The rear end of a field robot's hood has to shed rain and hose water over the hitch frame; 20 are made a year. Measured from the robot's middle and the ground, it meets the roof 850 mm back, 1,168 mm up and 550 mm wide, and ends before an end wall at 1,135 mm whose shoulders are 427 mm out. On each side it meets a door along a line from the roof's corner to 465 mm out, 585 back and 1,000 up, and on to 474 out, 450 back and 730 up. An M5 screw on each side, 572 back and 800 up, holds it to a bulkhead. Wheel arms and cables come out through the sides below 970 mm, about 890 to 1,015 mm back. It passes two M8 antenna posts 190 mm off centre and two cables, all near 1,085 mm back, and carries two door latches and, on the left shoulder, an aerial with an M10 stud.

A moulded nose would need a tool that 20 a year cannot pay for. Flat facets can follow the same lines, so it is one blank of 2 mm 5052 aluminium, laser cut and folded four times: a level ridge, two sloping shoulders and two sides. One blank has no seam of its own on top for water to enter. The gap between each shoulder and its door stays open, 3 to 4 mm wide, and water that enters there drips down behind the bulkhead.

The inside bend radius is 3 mm. The nose is welded to the roof at the ridge's front edge and stops 4 mm short of the end wall, so neither has to be exact.

Each side is cut back along a slanting lower edge. From about 940 mm back only a 14 mm lip remains under the shoulder, and arms and cables pass beneath it.

The antenna posts' screws get 14 mm holes, wide enough to let the hood settle on its seams. The two cable holes are 18 mm for grommets. The aerial's 11 mm hole sits square to the shoulder, 375 mm out. Straight edges are broken by 0.3 mm.

CAD program (build123d, mm):

```python
"""Rear nose. The origin lies on the ground under the robot's middle; x: to the robot's left, y: back, z: up."""

from collections import defaultdict
from itertools import product as each
from math import radians, tan
from build123d import *

X, Y, Z = Vector(1, 0, 0), Vector(0, 1, 0), Vector(0, 0, 1)
SIDES = (-1, 1)
CLEAR = {3: 3.4, 4: 4.5, 5: 5.5, 6: 6.6, 8: 9, 10: 11, 12: 13.5}
EDGE_BREAK = 0.3  # brushed onto cut edges that a hand meets, where the piece is too large to tumble
PORTAL_Y = 1135
PORTAL_HALF = 427
SKIN = 2
NOSE_END = PORTAL_Y - 4
ROOF_HALF, CREST_Y, CREST_Z, NOSE_Y, NOSE_Z = 275, 150, 1235, 850, 1168
WAIST_X, WAIST_Z, SHOULDER_X, SHOULDER_Y, SILL_Y, CREASE_Z = 525, 980, 465, 585, 450, 730
FLANGE_Y = 572
SIDE_SCREW_Z = 800
LATCH_AT = 115
LATCH_SCREWS = (-32, -20)
BRIDGE_Y = 1085
BRIDGE_POST_X = 190
ROOF_HOLES = ((0, BRIDGE_Y), (40, BRIDGE_Y + 5))
AERIAL_AT = (375, 1095)


def at(origin=(0, 0, 0), z=Z, x=None):
    """The place whose own z and x axes point these ways."""
    z = Vector(z).normalized()
    if x is None:
        x = Y.cross(z) if abs(z.Y) < 0.9 else X - z * z.X
    return Plane(origin, x, z).location


def both_sides(corners):
    """The corners of the half at positive x, and then those of the other."""
    return [*corners, *[(-c[0], *c[1:]) for c in reversed(corners) if c[0]]]


def pierce(d, places, reach=8):
    """Holes through one wall only."""
    with Locations(*places):
        Cylinder(d / 2, 2 * reach, mode=Mode.SUBTRACT)


def folded(facets, t, r, out):
    """Sheet, t thick toward out, folded at inside radius r. Each facet after the first starts with the edge that it shares with an earlier one."""
    corners = [[Vector(p) for p in facet] for facet in facets]
    faces = [Face(Wire.make_polygon(c)) for c in corners]
    normals = [faces[0].normal_at() * (1 if faces[0].normal_at().dot(Vector(out)) > 0 else -1)]
    flats, bends = list(faces), []
    for k, (a, b, *_) in enumerate(corners[1:], 1):
        middle, along = (a + b) / 2, (b - a).normalized()
        j = min(range(k), key=lambda i: faces[i].distance_to(middle))
        across = [faces[i].normal_at().cross(along) for i in (j, k)]
        back, on = [w if faces[i].is_inside(middle + w, 0.01) else -w for i, w in zip((j, k), across)]
        angle, axis = (-back).get_angle(on), on.cross(back).normalized()
        normals.append(normals[j].rotate(Axis((0, 0, 0), axis), angle))
        reach = r + t if normals[j].dot(on) > 0 else -r
        setback = abs(reach) * tan(radians(angle / 2))
        for i, way in ((j, back), (k, on)):
            flats[i] = flats[i].split(Plane(middle + way * setback, z_dir=way))
        bends.append((j, k, middle, along, back * setback, on * setback, Axis(middle + back * setback + normals[j] * reach, axis), angle))
    solids = [Solid.extrude(flat, normal * t) for flat, normal in zip(flats, normals)]
    for j, k, middle, along, back, on, axis, angle in bends:
        spans = [[(Vector(v) - middle).dot(along) for v in flats[i].vertices() if (Vector(v) - middle - way).cross(along).length < 1e-4] for i, way in ((j, back), (k, on))]
        a, b = (middle + back + along * s for s in (max(map(min, spans)), min(map(max, spans))))
        solids.append(Solid.revolve(Face(Wire.make_polygon([a, b, b + normals[j] * t, a + normals[j] * t])), angle, axis))
    add(solids[0].fuse(*solids[1:], tol=1e-4))


def cut_edges(sheet, with_holes=False):
    """The edges of a sheet's outline and windows on both its sides, each with the normals of the side and of the cut."""
    faces, owners, found = sheet.faces().sort_by(SortBy.AREA, reverse=True), defaultdict(list), {}
    for face in faces:
        for edge in face.edges():
            owners[edge].append(face)
    sides = [faces[0], next(face for face in faces if face.normal_at().dot(faces[0].normal_at()) < -0.9999)]
    for side in sides:
        for edge in side.edges():
            other = next(face for face in owners[edge] if face != side)
            up, out = (face.normal_at(edge @ 0.5) for face in (side, other))
            if up.dot(out) > 0.99:
                sides += [other] * (other not in sides)
            elif with_holes or not edge.is_closed:
                found[edge] = (up, out)
    return found


def break_edges(sheet, size):
    """Chamfers the straight cut edges of a folded skin, up to the notches at its bends."""
    wedges = [Solid.extrude(Face(Wire.make_polygon([edge @ 0 + (up * i + out * j) * size for i, j in ((1, -2), (-2, 1), (1, 1))])), edge @ 1 - edge @ 0)
              for edge, (up, out) in cut_edges(sheet).items() if edge.geom_type == GeomType.LINE and edge.length > 4 * SKIN]
    add(wedges, mode=Mode.SUBTRACT)


def roof_z(y):
    return CREST_Z - (CREST_Z - NOSE_Z) * (abs(y) - CREST_Y) / (NOSE_Y - CREST_Y)


def on_door(x, y):
    return Vector(x, y, roof_z(y) - (CREST_Z - WAIST_Z) * (x - ROOF_HALF) / (WAIST_X - ROOF_HALF))


def on_side(y, z):
    return Vector(SHOULDER_X + (PORTAL_HALF + 1 - SHOULDER_X) * (y - SHOULDER_Y) / (PORTAL_Y - SHOULDER_Y), y, z)


def on_shoulder(y):
    return on_side(y, NOSE_Z - (NOSE_Z - SHOULDER.Z) * (on_side(y, 0).X - ROOF_HALF) / (SHOULDER_X - ROOF_HALF))


def flip(points, sx=1, sy=1):
    return [Vector(sx * p.X, sy * p.Y, p.Z) for p in map(Vector, points)]


SHOULDER = on_door(SHOULDER_X, SHOULDER_Y)
SHOULDER_FALL = (NOSE_Z - SHOULDER.Z) / (SHOULDER_X - ROOF_HALF)
AERIAL = at((*AERIAL_AT, NOSE_Z - SHOULDER_FALL * (AERIAL_AT[0] - ROOF_HALF)), (SHOULDER_FALL, 0, 1))


def side_places(sy, y, z):
    return [at(*flip([on_side(y, z), (on_side(1, 0) - on_side(0, 0)).cross(Z)], sx, sy)) for sx in SIDES]


def side_screws(sy):
    return side_places(sy, FLANGE_Y, SIDE_SCREW_Z)


def latch_place(sx, sy):
    """On the nose's edge, x toward the door."""
    foot = on_side(SILL_Y, CREASE_Z)
    seam, out = (SHOULDER - foot).normalized(), (SHOULDER - foot).cross(Z).normalized()
    return at(*flip([foot + seam * LATCH_AT + out * SKIN, out, out.cross(seam)], sx, sy))


def make_nose(brushed=True):
    ridge = [(ROOF_HALF, NOSE_Y, NOSE_Z), (ROOF_HALF, NOSE_END, NOSE_Z)]
    slope = [*ridge, on_shoulder(NOSE_END), SHOULDER]
    side = [SHOULDER, on_shoulder(NOSE_END), on_shoulder(NOSE_END) - Z * 14, on_shoulder(940) - Z * 14, on_side(735, 890), on_side(620, CREASE_Z), on_side(SILL_Y, CREASE_Z)]
    with BuildPart() as p:
        folded([both_sides(ridge), *[flip(facet, sx) for facet in (slope, side) for sx in SIDES]], SKIN, 3, Z)
        pierce(14, [(sx * BRIDGE_POST_X, BRIDGE_Y, NOSE_Z) for sx in SIDES])
        pierce(18, [(*spot, NOSE_Z) for spot in ROOF_HOLES])
        pierce(CLEAR[6], side_screws(1))
        pierce(CLEAR[4], [latch_place(sx, 1) * Pos(x, 0) for sx, x in each(SIDES, LATCH_SCREWS)])
        if brushed:
            break_edges(p.part, EDGE_BREAK)
    return p.part


brushed = True

with BuildPart() as p:
    add(make_nose(brushed))
    pierce(CLEAR[10], [AERIAL])

result = p.part
```
